Four of these stack into a spiral track for 40 to 40.6 mm balls, so we need 200,000 a year. Datum: column axis, z 0 at the lower joint, angles anticlockwise from the track's low end; mm.

The track rises clockwise, 36 in half a turn, at 45 radius. Neighbouring troughs have 22.5 radius, centred 1 above their rims, which stand at z 0 and z 36 at the joints. The lower one supports this piece's low end; the upper one needs the same.

The spigot below is 33.9 across and 13 tall, narrowing 0.8° a side. It has a 3 × 0.8 key at 0° and sprung barbs, 0.35 proud, at 90°, 210° and 330°. The hub above has a matching 34 bore from z 36, a keyway at 180° and 0.2 deep notches at 30°, 150° and 270°.

Users join and part the stack by hand, and lift 5.6 N by its top. A hand presses 110 N down the column, and a finger 20 N on the outer rim.

Half a turn never lies over itself, so the piece leaves a two-part mould along the column, on a helical parting, with no unscrewing core. I choose PP because the catches must flex every time the stack is packed.

The hub carries the 110 N on a ring from 17.5 to 18.62 mm radius, less 14 mm² for the keyway and the catches' windows: 110/113 mm² = 1.0 MPa. On top, three leaves cut from the spigot's wall carry the barbs, whose 45° lower flanks let go under a firm pull. The bore's notches are shallow enough to strip off the core.

The trough hangs from the hub, so a finger on the rim bends it. Its wall is thickest, 3 mm, near the webs between the inner holes, and thins to 1.5 mm toward the rim. Four pairs of oval holes pierce it; the outer ones meet the wall at a slant, so their lower edges are rounded by 0.5 mm. Two tongues at the high end carry the next trough.

The part in FreeCAD (millimetres):

```python
"""Ramp."""

import FreeCAD as App
import Part
from FreeCAD import Vector
import math

WALL = 2  # the bore ends this far below the shoulder
DRAFT = 0.6  # degrees, on the hub, its windows and the trough's high end
SLOPE = math.tan(math.radians(DRAFT))
WINDOW_LEAN, STEP_LEAN = 3, 5  # degrees, where a mould's halves shut on each other: in windows, and at steps of the parting
WINDOW_SLOPE = math.tan(math.radians(WINDOW_LEAN))
X, Z = Vector(1, 0, 0), Vector(0, 0, 1)


def polar(centre, radius, angle):
    return centre + Vector(radius * math.cos(math.radians(angle)), 0, radius * math.sin(math.radians(angle)))


HUB_R = 19
RISE = 36
SPIGOT_R, SPIGOT_H, SLIP = 17, 13, 0.06
CONE = math.tan(math.radians(0.8))  # the spigot enters a matching taper, and the next hub stops on its shoulder
CATCH_ANGLES, CATCH_W, CATCH_SLIT, CATCH_TIP, BARB, BARB_Z = (30, 150, 270), 6.4, 1.65, 1.2, 0.35, 1.6
NOTCH = 0.2  # shallow enough to strip from the core; the barbs press on their floors
KEY_W, KEY_T = 3, 0.8
CLIMB = RISE / 180  # mm a degree
TRACK_R, TROUGH_R, TROUGH_WALL, TROUGH_LIFT = 45, 22.5, 1.5, 1  # the trough's arc has its centre TROUGH_LIFT above the rim
KEEL_T = 2.7
RAMP_WALLS = [(22, 2.2), (56, 3), (90, KEEL_T), (130, 2)]
LIP_R, LIP_T, JOINT_GAP = 72, 2.4, 0.3  # the gap is in degrees
HOLE_START = 28.5
HOLE_STEP = 41
HOLES = [(58, 16, 7), (32.5, 9, 5.5)]  # radius from the column, half length, half width
HOLE_ROUND = 0.5  # on the lower edge of the outer holes, which meet the wall at a slant
STEP_LAND, STEP_SKEW = 0.5, 4  # the parting steps down this far past a trough's high end, and so many degrees more toward the rim
TONGUE_ROOT, TONGUE = 3.5, 3  # degrees that the lugs reach back and across a joint


def outline(points):
    """The closed wire through (radius, z) points."""
    corners = [Vector(r, 0, z) for r, z in points]
    return Part.makePolygon(corners + corners[:1])


def turned(points, seam=180):
    """The solid of a (radius, z) outline about the z axis, with its seam at this angle."""
    solid = Part.Face(outline(points)).revolve(Vector(), Z, 360)
    return solid.rotated(Vector(), Z, seam)


def spigot_outline(z):
    """(radius, z) points over the shoulder at z and round the closed spigot, from outside to inside."""
    r, top = SPIGOT_R - SLIP, z + SPIGOT_H
    return [(r, z), (r - (SPIGOT_H - 0.7) * CONE, top - 0.7), (r - 0.8, top), (0, top), (0, top - 1.6), (SPIGOT_R - 1.75, top - 1.6), (SPIGOT_R - 1.55, z - 0.3)]


def tapered_bar(length, width, z0, z1, lean):
    """An upright bar on the z axis, of this length and width at z0, and larger toward z1 by this lean a side."""
    height = abs(z1 - z0)
    a, b, grow = length / 2, width / 2, height * math.tan(math.radians(lean))
    bar = Part.makeWedge(-a, 0, -b, -b - grow, -a - grow, a, height, b, b + grow, a + grow)
    return bar.rotated(Vector(), X, 90 if z1 > z0 else -90).translated(Vector(0, 0, z0))


def key(play):
    return tapered_bar(2 * (KEY_T + play), KEY_W + 2 * play, 0, SPIGOT_H - 1.5 + 5 * play, -1)


def radial_bar(width, z0, z1, lean=1):
    """A bar across the spigot's wall on +x, this wide at z0, and wider toward z1 by this lean a side."""
    return tapered_bar(7, width, z0, z1, lean).translated(Vector(SPIGOT_R, 0, 0))


def catch_window(hub):
    """The way up through a hub of this height by which the core frees a catch and forms its barb; z = 0 is the shoulder."""
    top, width = SPIGOT_H - 1.6, CATCH_W + 2 * CATCH_SLIT
    foot = SPIGOT_R + BARB + 0.02 + (BARB_Z + BARB) * WINDOW_SLOPE  # it just takes in the barb's crest
    sides = radial_bar(width, top, 0, WINDOW_LEAN).fuse(radial_bar(width + 2 * top * WINDOW_SLOPE, 0, -hub, DRAFT))
    return sides.common(turned([(0, top), (foot - top * WINDOW_SLOPE, top), (foot, 0), (foot + hub * SLOPE, -hub), (0, -hub)]))


def barb_ring(height):
    """A barb's section turned all round: an 18 degree lead-in above, and below it a 45 degree flank that lets go."""
    root, crest = SPIGOT_R - 0.15, SPIGOT_R + height
    return turned([(root, BARB_Z + 2.4), (crest, BARB_Z + 1.95 - 3 * height), (crest, BARB_Z + height), (root, BARB_Z - 0.15)])


def spigot_fittings(body, shoulder, hub):
    """The body with the key and the catches of a spigot whose shoulder lies at this height."""
    leaf = radial_bar(CATCH_W, CATCH_TIP, SPIGOT_H, WINDOW_LEAN)
    gap, barb = catch_window(hub).cut(leaf), barb_ring(BARB).common(leaf)
    lift = Vector(0, 0, shoulder)
    body = body.fuse(key(0).translated(Vector(SPIGOT_R, 0, shoulder)).rotated(Vector(), Z, 180))
    for angle in CATCH_ANGLES:
        body = body.cut(gap.translated(lift).rotated(Vector(), Z, angle))
        body = body.fuse(barb.translated(lift).rotated(Vector(), Z, angle))
    return body


def wound(section, start, end):
    """A (radius, z) section swept up the spiral between two angles, counted clockwise from +x, where z is the section's own."""
    path = Part.Wire(Part.makeHelix(360 * CLIMB, (end - start) * CLIMB, TRACK_R, 0, True))
    solid = path.makePipeShell([section], True, True)
    return solid.rotated(Vector(), Z, -start).translated(Vector(0, 0, start * CLIMB))


def trough_arc(radius, z):
    """The inner, lowest and outer points of an arc about the trough's centre that ends at height z."""
    half = math.sqrt(radius ** 2 - (TROUGH_LIFT - z) ** 2)
    return Vector(TRACK_R - half, 0, z), Vector(TRACK_R, 0, TROUGH_LIFT - radius), Vector(TRACK_R + half, 0, z)


KEEL = TROUGH_LIFT - TROUGH_R - KEEL_T


def corner_arc(centre, radius, start, end):
    """The short arc about this centre from start to end."""
    toward = (start - centre) + (end - centre)
    toward.normalize()
    return Part.Arc(start, centre + toward * radius, end).toShape()


def trough_section():
    """The trough with its rolled rim, its ledge on the hub, and the skin below the ledge that gives the hub its draft there."""
    middle = Vector(TRACK_R, 0, TROUGH_LIFT)
    lowest = trough_arc(TROUGH_R, 0)[1]
    outside = trough_arc(TROUGH_R + TROUGH_WALL, -LIP_T)

    # roundings where the trough's arc meets the ledge and the rim
    ledge_r, rim_r = 1.5, 1
    ledge = trough_arc(TROUGH_R + ledge_r, -ledge_r)[0]
    rim = trough_arc(TROUGH_R + rim_r, -rim_r)[2]
    arc_start = middle + (ledge - middle) * (TROUGH_R / (TROUGH_R + ledge_r))
    arc_end = middle + (rim - middle) * (TROUGH_R / (TROUGH_R + rim_r))
    ledge_top, rim_top = ledge + Vector(0, 0, ledge_r), rim + Vector(0, 0, rim_r)

    # roundings of the lip
    upper_r, lower_r = 1.5, 0.6
    upper = Vector(LIP_R - upper_r, 0, -upper_r)
    lower = Vector(LIP_R - lower_r, 0, -LIP_T + lower_r)
    lip = [upper + Vector(0, 0, upper_r), upper + Vector(upper_r, 0, 0), lower + Vector(lower_r, 0, 0), lower - Vector(0, 0, lower_r)]

    underside = Part.BSplineCurve()
    underside.interpolate([outside[0], *(polar(middle, TROUGH_R + wall, 180 + angle) for angle, wall in RAMP_WALLS), outside[2]])
    skin = Part.makePolygon([outside[0], Vector(HUB_R + 0.5, 0, -LIP_T), Vector(HUB_R + 0.1, 0, -RISE - 2),
                             Vector(HUB_R - 0.8, 0, -RISE - 2), Vector(HUB_R - 0.8, 0, 0), ledge_top])
    return Part.Wire([
        Part.Arc(arc_start, lowest, arc_end).toShape(),
        corner_arc(rim, rim_r, arc_end, rim_top),
        Part.LineSegment(rim_top, lip[0]).toShape(),
        corner_arc(upper, upper_r, lip[0], lip[1]),
        Part.LineSegment(lip[1], lip[2]).toShape(),
        corner_arc(lower, lower_r, lip[2], lip[3]),
        Part.LineSegment(lip[3], outside[2]).toShape(),
        underside.toShape(),
        *skin.Edges,
        corner_arc(ledge, ledge_r, ledge_top, arc_start),
    ])


def patch(r0, r1, z0, z1):
    return outline([(r0, z0), (r1, z0), (r1, z1), (r0, z1)])


JOINT_LUGS = [((TRACK_R - 3, TRACK_R + 3, KEEL - 2, KEEL + KEEL_T - 0.6), (TRACK_R - 2.6, TRACK_R + 2.6, KEEL - 1.8, KEEL - 0.1)),
              ((LIP_R - 4, LIP_R - 0.7, -LIP_T - 2, -LIP_T + 0.5), (LIP_R - 2.9, LIP_R - 1, -LIP_T - 1.8, -LIP_T - 0.1))]


def joint_lugs(end):
    """The lugs of a trough that ends at this angle."""
    lugs = []
    for root, tongue in JOINT_LUGS:
        share = TRACK_R / root[1]
        lugs += [wound(patch(*root), end - TONGUE_ROOT * share, end - JOINT_GAP / 2), wound(patch(*tongue), end - 2 * share, end + TONGUE * share)]
    return lugs


def hub_bore(top):
    """(radius, z) points down the bore to its lead-in."""
    return [*((SPIGOT_R - z * CONE, z) for z in (top, 0.5)), (SPIGOT_R + 0.5, 0)]


def on_lower_rim(vertex):
    """Whether this corner lies where an outer hole's wall meets the trough's underside."""
    r = math.hypot(vertex.X, vertex.Y)
    z = vertex.Z + math.degrees(math.atan2(vertex.Y, vertex.X)) * CLIMB  # in the trough's section
    radius, _, width = HOLES[0]
    return TRACK_R < r < radius + width + 1 and math.hypot(r - TRACK_R, z - TROUGH_LIFT) > TROUGH_R + 1


def pierced_trough(span, pairs, start, end):
    trough = wound(trough_section(), 0, span).fuse([end], 0.001)
    trough = trough.cut(Part.makeCylinder(HUB_R + 0.7, 2 * RISE, Vector(0, 0, -2 * RISE)))
    holes = []
    for k in range(pairs):
        for radius, length, width in HOLES:
            ellipse = Part.Face(Part.Wire(Part.Ellipse(Vector(0, 0, 0), length, width).toShape()))
            ellipse = ellipse.rotated(Vector(), Z, 90).translated(Vector(radius, 0, -RISE))
            holes.append(ellipse.rotated(Vector(), Z, -start - k * HOLE_STEP).extrude(Vector(0, 0, 3 * RISE)))
    trough = trough.cut(holes)
    return trough.makeFillet(HOLE_ROUND, [e for e in trough.Edges if all(on_lower_rim(v) for v in e.Vertexes)])


def keyway_and_notches(body):
    notch = barb_ring(NOTCH).common(radial_bar(CATCH_W + 1, SPIGOT_H, 0))
    body = body.cut(key(0.1).translated(Vector(SPIGOT_R, 0, 0)))
    for angle in CATCH_ANGLES:
        body = body.cut(notch.rotated(Vector(), Z, angle + 180))
    return body


def high_step(end):
    """The leaning plane in which the parting steps down past a trough that ends at this angle; its normal points away from the trough."""
    return (App.Placement(Vector(0, 0, end * CLIMB), App.Rotation(Z, -end))
            * App.Placement(Vector(HUB_R, -STEP_LAND, 0), App.Rotation(Z, -STEP_SKEW))
            * App.Placement(Vector(0, 0, 0), App.Rotation(X, 90 - STEP_LEAN)))


def hub_skin():
    return outline([(HUB_R - 0.8, -1), (HUB_R + 0.6, -1), (HUB_R + 0.6, -LIP_T), (HUB_R + 0.5, -LIP_T), (HUB_R + 0.1, -RISE - 2), (HUB_R - 0.8, -RISE - 2)])


span = 180 - JOINT_GAP

# the hub's skin follows the parting down its step
beyond = Part.makeBox(200, 200, 200, Vector(-100, -100, 0.1)).transformed(high_step(span).toMatrix())
run_out = wound(hub_skin(), span, span + 15).cut(beyond)

ramp = pierced_trough(span, 4, HOLE_START, run_out)

# draft on the high end
high_end = App.Placement(Vector(0, 0, RISE + KEEL - 1), App.Rotation(Z, -span)) * App.Placement(Vector(0, 0, 0), App.Rotation(X, -DRAFT))
ramp = ramp.cut(Part.makeBox(LIP_R, 2, RISE, Vector(HUB_R + 0.6, -2, 0)).transformed(high_end.toMatrix()))

hub = turned([(HUB_R, 0), (HUB_R - RISE * SLOPE, RISE), *spigot_outline(RISE), *hub_bore(RISE - WALL)],
             CATCH_ANGLES[0] + 15.5)  # the seam falls in the slit beside a catch
ramp = ramp.fuse(hub)
ramp = spigot_fittings(ramp, RISE, RISE + 1)
for lug in joint_lugs(span):
    ramp = ramp.fuse(lug)
ramp = keyway_and_notches(ramp)

result = ramp.removeSplitter()
Part.show(result)
```
